Where an arm leaves the drone's body, the gap round it has to be closed against rain and spray.

The arm is a smooth round tube, 35 mm in diameter, that doesn't move in the body but vibrates. The hole is made of two halves. The lower half is concentric with the tube, has a diameter of 39.0 mm and ends 9 mm below the tube's axis. The upper half is an arch that comes down from above once the part is on the tube. Its crown lies 19.5 mm above the axis and its flanks 19.6 to 19.7 mm from it. From the height of the axis its sides run on down almost straight, and are 19.8 mm out to each side where the lower half ends. Both walls are 2 to 3 mm thick. Because the outside of the body leans, they lie staggered within a 4.5 mm length of tube.

The part is slid along the tube before the fork at the far end goes on. It must not work its way into the body. It sees sun, fertiliser and rinsing water. Plan for 40,000 a year.

A rubber sleeve can seal on the tube and in the hole at once, and it tolerates two half-holes of slightly different size. I choose EPDM for sun and water, compression moulded and parted under the flange.

The bore is 34.3 mm, 2 per cent under the tube, so the collar grips without glue. The sleeve is 39.4 mm outside as moulded. Stretched over the tube it grows to about 40.0 mm, since rubber keeps its volume: √(39.4² + 35² − 34.3²). The lower half then squeezes it by 0.5 mm a side. The upper half does so by 0.5 mm at its crown, and by 0.3 to 0.4 mm at its flanks. A sleeve moulded to the lower half's 39 mm would be squeezed by only 0.1 to 0.2 mm there.

The sleeve is 7 mm long and so covers both staggered walls. A 3 mm flange of 44 mm diameter stays outside. It overlaps the hole by about 2.5 mm, except at the two corners named below, and keeps the collar from creeping inward. Its outer edge is rounded by 1.5 mm.

A round sleeve alone doesn't close the hole. On each side it leaves a corner open between itself, the arch's straight side and the top of the lower half. The corner begins 3.4 mm below the axis and is 1.9 mm wide at its foot, 9 mm below. The flange overlaps it by only 0.5 mm and doesn't seal against the leaning wall. So the sleeve has a rib along each side that fills this corner. On the tube the rib reaches 20.1 mm sideways from the axis and 9.3 mm below it, so that the arch's side and the top of the lower half each squeeze it by 0.3 mm. It is moulded to 19.85 and 9.2 mm, since it moves outward as the sleeve stretches. The collar goes on with its ribs downward.

The model, in OpenSCAD:

```openscad
// Arm collar.

$fn = 96;
eps = 0.01;

INNER_D = 35;
STRETCH = 0.98;
COLLAR_D = 39;  // the lower half of the hole
COLLAR_FLANGE = 44;
COLLAR_SLEEVE_D = COLLAR_D + 0.4;
COLLAR_RIB_LOW = 9.2;  // a rib's outer corner as moulded, below the axis
COLLAR_RIB_OUT = 19.85;  // and to the side

SLEEVE_H = 7;
FLANGE_H = 3;
FLANGE_DRAFT = 0.2;  // how far the flange's rim leans in over its height
FLANGE_R = 1.5;  // rounding of the flange's top edge

inner_r = STRETCH * INNER_D / 2;

module flange_profile() {
    lean = atan(FLANGE_DRAFT / FLANGE_H);
    z = FLANGE_H - FLANGE_R;
    hull() {
        polygon([[inner_r, 0], [COLLAR_FLANGE / 2, 0], [inner_r, FLANGE_H]]);
        translate([COLLAR_FLANGE / 2 - z * tan(lean) - FLANGE_R / cos(lean), z])
            circle(FLANGE_R);
    }
}

module collar() {
    rotate_extrude() {
        translate([inner_r, -SLEEVE_H])
            square([COLLAR_SLEEVE_D / 2 - inner_r, SLEEVE_H + eps]);
        flange_profile();
    }
}

module rib() {
    translate([0, 0, -SLEEVE_H])
        linear_extrude(SLEEVE_H + eps)
            polygon([[0, 18], [0, 19.6], [COLLAR_RIB_LOW, COLLAR_RIB_OUT], [COLLAR_RIB_LOW, 16]]);
}

union() {
    collar();
    // ribs that fill the corners of the hole; X points down on the arm
    rib();
    mirror([0, 1, 0]) rib();
}
```
